Please design the piece that shuts the open tip end of a hair straightener's heated plate, so that neither hair nor a finger reaches the heater inside. It floats with the plate. Take the plate's end as x 0, positive outward, and its face as z 0, in mm.

The plate is an aluminium channel 32 wide with rounded edges. Inside are two rails with facing grooves: their floors are at y ±9.2, their mouths at ±7.85, and they run from z -2.3 to -4.6. In the same grooves, a spring strip that presses on the heater ends at x -19.1; it must not creep outward.

A fixed ridge stands at x 1.6, and the plate grows 0.5 in length when hot, with 0.4 free at its other end. The plate's carrier has tabs passing below, with their tops at z -7.4. The shell's rim is at z -5.8, with 30.4 between its walls, and the plate sinks by up to 1 mm in use. Temperature: 230 °C. There are two in each iron, so 400,000 a year.

At 230 °C and with thin walls, PPS-GF40 moulded in a heated tool is the choice.

The wall is 1.2 mm thick, which leaves 0.4 mm before the ridge for the plate's growth. It is 31.4 mm wide and starts 0.3 mm below the face, so it stays just inside the plate's outline and hair does not catch on it. Its outer edges are rounded. Below z -4.6 it steps in to clear the shell, and it ends 0.15 mm above the carrier's tabs.

Two legs, 4 x 2.1 mm, slide into the rails' grooves with 0.2 mm of play in height. They are 18.8 mm long and end 0.3 mm short of the spring strip, so they also keep the strip from creeping out. The fixed ridge keeps the piece itself in, so it needs no glue or clip and is simply pushed home. The legs taper slightly, to leave the tool and to find the grooves.

The model, in FreeCAD:

```python
"""Plate end. It shuts the plate's channel at the tip, and floats with the plate."""

import math
import FreeCAD as App
import Part
from FreeCAD import Vector

SKIN = 1.6
PLAY = 0.15
HALF = 17
RIM = -5.8
PLATE_W = 32
END_CAP = 1.2
END_INSET = 0.3
END_UNDER = -4.6
END_LEG = (18.8, 4)
PLATE_T = 1.5
RAIL_STEP = 0.8
RAIL_Z = -4.6
TRAY_Z = RIM - SKIN
TRAY_T = 1.3
TRAY_HALF = 13
TRAY_DRAFT = 3
STRIP_W = 18
TRAY_UNDER = TRAY_Z - TRAY_T


def tan(angle):
    return math.tan(math.radians(angle))


def end_piece(thickness, bottom):
    """A black end from x = 0 outward: 0.3 inside the plate's outline, with rounded edges, and as narrow as the plate's carrier where it sinks into the shell."""
    width = PLATE_W - 2 * END_INSET
    end = Part.makeBox(thickness, width, -END_INSET - bottom, Vector(0, -width / 2, bottom))
    # all edges but those of the back and the bottom
    edges = [e for e in end.Edges if e.CenterOfMass.x > 0.01 and e.CenterOfMass.z > bottom + 0.01]
    end = end.makeFillet(min(thickness - 0.2, 2), edges)
    waist = TRAY_HALF + (END_UNDER - TRAY_UNDER) * tan(TRAY_DRAFT)
    outline = [(TRAY_HALF, TRAY_UNDER), (HALF, TRAY_UNDER), (HALF, END_UNDER), (waist, END_UNDER)]
    points = [Vector(-5, y, z) for y, z in outline]
    side = Part.Face(Part.makePolygon(points + points[:1])).extrude(Vector(10, 0, 0))
    return end.cut([side, side.mirror(Vector(0, 0, 0), Vector(0, 1, 0))])


def leg_profile(x, y, inset):
    """A leg's rounded outline across x, centred on y and drawn in by the inset."""
    z = (RAIL_Z - PLATE_T - RAIL_STEP) / 2
    radius = 0.7 - inset
    dy = END_LEG[1] / 2 - 0.7
    dz = (-RAIL_Z - PLATE_T - RAIL_STEP - 0.2) / 2 - 0.7
    arcs = []
    for start, cy, cz in [(0, dy, dz), (90, -dy, dz), (180, -dy, -dz), (270, dy, -dz)]:
        angles = [math.radians(start + a) for a in (0, 45, 90)]
        arcs.append([Vector(x, y + cy + radius * math.cos(a), z + cz + radius * math.sin(a)) for a in angles])
    edges = []
    for i, arc in enumerate(arcs):
        edges.append(Part.Arc(*arc).toShape())
        edges.append(Part.LineSegment(arc[2], arcs[(i + 1) % 4][0]).toShape())
    return Part.Wire(edges)


# two legs run in the rails' grooves up to the pressure strip's lip, and the fixed ridge keeps them in
leg_y = (STRIP_W + 0.2 - END_LEG[1]) / 2
legs = [
    Part.makeLoft([leg_profile(0, y, 0), leg_profile(-END_LEG[0], y, END_LEG[0] * tan(0.7))], True, True)
    for y in (-leg_y, leg_y)
]

result = end_piece(END_CAP, TRAY_Z + PLAY).fuse(legs).removeSplitter()
Part.show(result)
```
